- Gives an artificial left foot its shape and soft toes, in a size 27 shoe with a 20 mm heel.
- Datum: shin axis at x = 0, toes towards -x, underside of the ball at z = 0.
- A maple keel inside carries the wearer's 1000 N. Its flat top is at z = 100, x -49 to 47; its base at z = 19 reaches x = -114. Its underside rises from (-68, 19) through (12, 50) to (56, 86). From above it is oval, y -28 to 27 at the top and -26 to 28 at the base, with y towards the big toe's side.
- A rubber toe strip, 40 × 3 mm, lies at z 16 to 19 from x = -158 to -80 and must flex with the toes.
- A separate sole is bonded below, along a line at z = 9 under the ball and z = 39 at the heel.
- From below come a heel cushion, x 19 to 44 and 25 mm wide, and a bolt with a 30 mm washer at x = 0.
- Sweat, rain, -10 to 50 °C. 100 a year.

The keel stiffens the foot, so this piece has to fill the shoe, cushion and bend. Self-skinning polyurethane foam does all three and needs no separate cover. It must be a firm grade, for the foam under the keel passes the wearer's weight on to the sole: with all 1000 N on the ball, the 1600 mm² of the keel's flat base press on it with 0.6 MPa on average, and with several times that at their front end, which stands over the ball. The grade must therefore be proved by loading a finished foot there. It is moulded round the keel with its toe strip already attached, which grips both without glue.

The form is 268 mm long and is cut flat at z = 100, level with the keel, so that the ankle plate bears on wood. Five toes, parted at their tips and joined behind them, are shaped in the mould, with nails 0.5 mm deep.

The body stops at the sole's joint line. That leaves its underside open for the heel cushion's pocket, 25 mm wide, and for a 31 mm round pocket that passes the 30 mm washer. At least 2 mm of foam stays between toe strip and joint line, so the strip never shows at the bond.

The model, in FreeCAD:

```python
"""Foot body."""

import math
import FreeCAD as App
import Part
from FreeCAD import Vector


def sin(degrees):
    return math.sin(math.radians(degrees))


def cos(degrees):
    return math.cos(math.radians(degrees))


FOOT_TOP = 100
FOOT_ROWS = [(-184, 0, 22, 12, 17, 14.5, 2.2, 2.2, 0), (-177, -20, 30, 9, 20, 13.5, 2.6, 2.6, 3), (-166, -38, 36, 5, 25, 12, 2.7, 3, 6),
             (-155, -47, 39, 2.5, 31, 10.5, 2.7, 3.5, 10), (-140, -50, 42, 0.5, 38, 9, 2.4, 3.5, 12), (-125, -51, 43, 0, 43, 8.5, 2.2, 3.5, 12),
             (-112, -51, 42, 0, 51, 9, 2.1, 3.5, 11), (-97, -49, 40, 0, 63, 10, 2.1, 3.5, 9), (-82, -46, 38, 2, 76, 12, 2.1, 3.5, 7),
             (-58, -42, 36, 7, 97, 17, 2.2, 3.5, 3), (-38, -40, 36, 12, 117, 25, 2.4, 3.5, 1), (-10, -38, 36, 17, 139, 33, 2.8, 3.2, 0),
             (20, -36, 34, 19, 142, 38, 2.8, 3, 0), (40, -31, 28, 20, 128, 39, 2.6, 3, 0), (49, -26, 23, 21, 112, 39, 2.5, 2.8, 0),
             (55, -21, 18, 23, 94, 39, 2.4, 2.6, 0), (61, -15, 11, 27, 71, 39, 2.3, 2.4, 0), (64, -9, 5, 32, 55, 40, 2.2, 2.2, 0),
             (65, -4, 0, 37, 45, 41, 2, 2, 0)]
SEAM = [(-215, 17), (-195, 15), (-175, 12.5), (-150, 10), (-120, 9), (-90, 11), (-60, 17), (-30, 27.5), (-10, 34), (14, 39)]
HEEL_SEAM_Z = SEAM[-1][1]
TOES = [(-203, 24, 12, 8, 24, 0, 13), (-200, 5, 8.5, 8, 23, 0, 9), (-194, -10, 8.5, 7, 22, 0, 8), (-186, -25, 8.5, 6, 21, 0, 8), (-176, -38.5, 8.5, 5, 19, -1, 7)]
TOE_LENGTH, NAIL_DEPTH = 54, 0.5
KEEL_TOP = (-49, 47, -28, 27)  # front, back, lateral, medial
KEEL_BASE, KEEL_BASE_Z, KEEL_NOSE = (-114, 50, -26, 28), 19, 7
KEEL_UNDERSIDE = [(-68, KEEL_BASE_Z), (12, 50), (56, 86)]
BOLT_SEAT_Z = 67.5
BOLT_POCKET_D = 31
BELT_X, BELT_W, BELT_T, BELT_Y = (-158, -80), 40, 3, 1
WEDGE_X, WEDGE_W = (19, 44), 25


def side_prism(points, half_width):
    """A prism with the given (x, z) corners, reaching half_width to each side of y = 0."""
    corners = [Vector(x, -half_width, z) for x, z in points]
    return Part.Face(Part.makePolygon([*corners, corners[0]])).extrude(Vector(0, 2 * half_width, 0))


def upright_edges(shape):
    return [e for e in shape.Edges if e.BoundBox.XLength < 0.01 and e.BoundBox.YLength < 0.01]


def blend(rows, count):
    """Rows at even steps, on curves that pass through the given ones and never overshoot them."""
    steps = [math.hypot(b[0] - a[0], max(abs(v - u) for u, v in zip(a[1:5], b[1:5]))) for a, b in zip(rows, rows[1:])]
    rates = [[(v - u) / h for u, v in zip(a, b)] for a, b, h in zip(rows, rows[1:], steps)]
    slopes = [rates[0], *([2 * p * q / (p + q) if p * q > 0 else 0 for p, q in zip(a, b)] for a, b in zip(rates, rates[1:])), rates[-1]]
    out = []
    for i in range(count):
        s, k = i * sum(steps) / (count - 1), 0
        while k < len(steps) - 1 and s > steps[k]:
            s, k = s - steps[k], k + 1
        t, h = s / steps[k], steps[k]
        out.append([(1 + 2 * t) * (1 - t) ** 2 * a + t * (1 - t) ** 2 * h * p + t * t * (3 - 2 * t) * b + t * t * (t - 1) * h * q
                    for a, b, p, q in zip(rows[k], rows[k + 1], slopes[k], slopes[k + 1])])
    return out


def closed_curve(points):
    curve = Part.BSplineCurve()
    curve.interpolate(Points=points, PeriodicFlag=True, Parameters=[float(k) for k in range(len(points) + 1)])
    return Part.Wire([curve.toShape()])


def smooth_loft(sections):
    return Part.makeLoft(sections, True, False, False, 8)


def foot_section(x, y0, y1, z0, z1, mid, above, below, shift, count=28):
    points = []
    for k in range(count):
        c, s = cos(360 * (k + 0.5) / count - 90), sin(360 * (k + 0.5) / count - 90)
        norm = (abs(c) ** (above if s > 0 else below) + abs(s) ** (above if s > 0 else below)) ** (1 / (above if s > 0 else below))
        c, s = c / norm, s / norm
        points.append(Vector(x, (y0 + y1) / 2 + (y1 - y0) / 2 * c + shift * (1 - c * c) * max(s, 0), mid + s * (z1 - mid if s > 0 else mid - z0)))
    return closed_curve(points)


def oval(z, x0, x1, y0, y1, count=20):
    return closed_curve([Vector((x0 + x1) / 2 + (x1 - x0) / 2 * cos(a), (y0 + y1) / 2 + (y1 - y0) / 2 * sin(a), z) for a in (90 + 360 * k / count for k in range(count))])


def toe(tip, y, half, low, top, splay):
    mid = (low + top) / 2 - 1
    rows = [(tip + run, y + splay * run / 20 - half * f, y + splay * run / 20 + half * f, mid - (mid - low) * f - sink, mid + (top - mid) * f + rise, mid - sink, 2.3, 2.5, 0)
            for run, f, rise, sink in ((0, 0.15, 0, 0), (1, 0.45, 0, 0), (3.5, 0.74, -0.5, 0), (8, 0.94, -1, 0), (14, 1, 0, 0), (26, 1, 2.5, 1), (40, 0.9, 5.5, 1), (TOE_LENGTH, 0.55, 7, 0))]
    return smooth_loft([foot_section(*row, count=16) for row in blend(rows, 14)])


def foot_skin():
    skin = smooth_loft([foot_section(*row) for row in blend(FOOT_ROWS, 36)])
    skin = skin.cut(Part.makeBox(400, 200, 100, Vector(-250, -100, FOOT_TOP)))
    for *sizes, nail in TOES:
        digit = toe(*sizes)
        tip, y, half, _, top, _ = sizes
        width = half * 1.15
        bed = Part.makeBox(nail, width, 10, Vector(tip + 4, y - width / 2, top - 6))
        bed = bed.makeFillet(half * 0.36, upright_edges(bed))
        bed = bed.cut(digit.translated(Vector(0, 0, -NAIL_DEPTH)))
        skin = skin.fuse(digit).cut(bed)
    return skin


def below_seam():
    """All that lies under the seam between foot and sole."""
    seam = Part.BSplineCurve()
    seam.interpolate(Points=[Vector(x, -100, z) for x, z in SEAM], InitialTangent=Vector(1, 0, -0.1), FinalTangent=Vector(1, 0, 0))
    rest = Part.makePolygon([Vector(x, -100, z) for x, z in
                             (SEAM[-1], (120, HEEL_SEAM_Z), (120, -40), (-260, -40), (-260, SEAM[0][1]), SEAM[0])])
    return Part.Face(Part.Wire([seam.toShape(), *rest.Edges])).extrude(Vector(0, 200, 0))


def keel_body():
    keel = Part.makeLoft([oval(KEEL_BASE_Z, *KEEL_BASE), oval(KEEL_BASE_Z + KEEL_NOSE, *KEEL_BASE), oval(FOOT_TOP, *KEEL_TOP)], True, True)
    x0, x1 = KEEL_UNDERSIDE[0][0], KEEL_UNDERSIDE[-1][0]
    return keel.cut(side_prism([*KEEL_UNDERSIDE, (x1, 0), (x0, 0)], 50))


def belting():
    x0, x1 = BELT_X
    y0, y1 = BELT_Y - BELT_W / 2, BELT_Y + BELT_W / 2
    belt = Part.makeBox(x1 - x0, BELT_W, BELT_T, Vector(x0, y0, KEEL_BASE_Z - BELT_T))
    for x, y, radius in ((x0, y0, 16), (x1, y0, 3), (x1, y1, 3), (x0, y1, 12)):
        corner = [e for e in upright_edges(belt) if math.hypot(e.CenterOfMass.x - x, e.CenterOfMass.y - y) < 0.01]
        belt = belt.makeFillet(radius, corner)
    return belt


def heel_slope(x):
    (x0, z0), (x1, z1) = KEEL_UNDERSIDE[1:]
    return z0 + (x - x0) * (z1 - z0) / (x1 - x0)


def foot_insert():
    """The keel with its belting, as it stands in the mould."""
    return keel_body().fuse(belting())


def foot_pockets():
    """The rooms for the heel wedge and the foot bolt."""
    x0, x1 = WEDGE_X
    wedge = side_prism([(x0, 20), (x1, 20), (x1, heel_slope(x1)), (x0, heel_slope(x0))], WEDGE_W / 2)
    return wedge.fuse(Part.makeCylinder(BOLT_POCKET_D / 2, BOLT_SEAT_Z))


def make_foot_body():
    foot = foot_skin()
    foot = foot.cut(below_seam())
    foot = foot.cut(foot_insert())
    return foot.cut(foot_pockets())


result = make_foot_body()
Part.show(result)
```
